Where an arm tube meets its elbow fitting, I want a sleeve over the joint. It covers the seam, helps hold the tube, and stops adhesive from creeping back into the fitting's slits.

Take the fitting's shoulder as zero. The fitting's head behind it is 21 mm across, and the sleeve should run flush with it. From 0 to 3 mm there is a collar of 19.24 mm. A cross slit runs half way round it from 0 to 1 mm; from 1 to 3 mm it is unslit. The tube, 19 mm ±0.05, starts at 3 mm and is glued over a spigot that reaches to 19 mm. The joint can see 7 N m of twist, and sweat gets under the cosmetic cover. Quantity is 1,200 a year.

A plain ring does all three jobs. It is turned from 7075-T6 and anodised, 21 mm outside to match the head.

One 19.2 mm bore serves both neighbours. On the 19.24 mm collar it is a press fit with 0.04 mm of interference, which closes the way to the slits where the collar is whole. Over the 19 mm tube the same bore leaves about 0.1 mm all round for adhesive, so no step is needed inside.

At 11.5 mm long, it has 3 mm on the collar, 2 mm of that beyond the cross slit, and 8.5 mm on the tube. If this outer bond alone took the 7 N m, its shear would be 7,000 / (π x 19 x 8.5 x 9.5) = 1.5 MPa. The edges get only a 0.2 mm chamfer, to keep the seam with the head fine.

The part in FreeCAD (millimetres):

```python
"""Ferrule."""

import FreeCAD as App
import Part
from FreeCAD import Vector

TUBE_D = 19
BOND = 0.2  # room for adhesive, on the diameter
SLEEVE_D, FERRULE_L, FERRULE_EDGE = 21, 11.5, 0.2
FERRULE_BORE = TUBE_D + BOND
outside = SLEEVE_D
bore = FERRULE_BORE
length = FERRULE_L
edge = FERRULE_EDGE

sleeve = Part.makeCylinder(outside / 2, length)
sleeve = sleeve.cut(Part.makeCylinder(bore / 2, length + 2, Vector(0, 0, -1)))
if edge:
    rims = [e for e in sleeve.Edges if isinstance(e.Curve, Part.Circle)]
    sleeve = sleeve.makeChamfer(edge, rims)

result = sleeve
Part.show(result)
```
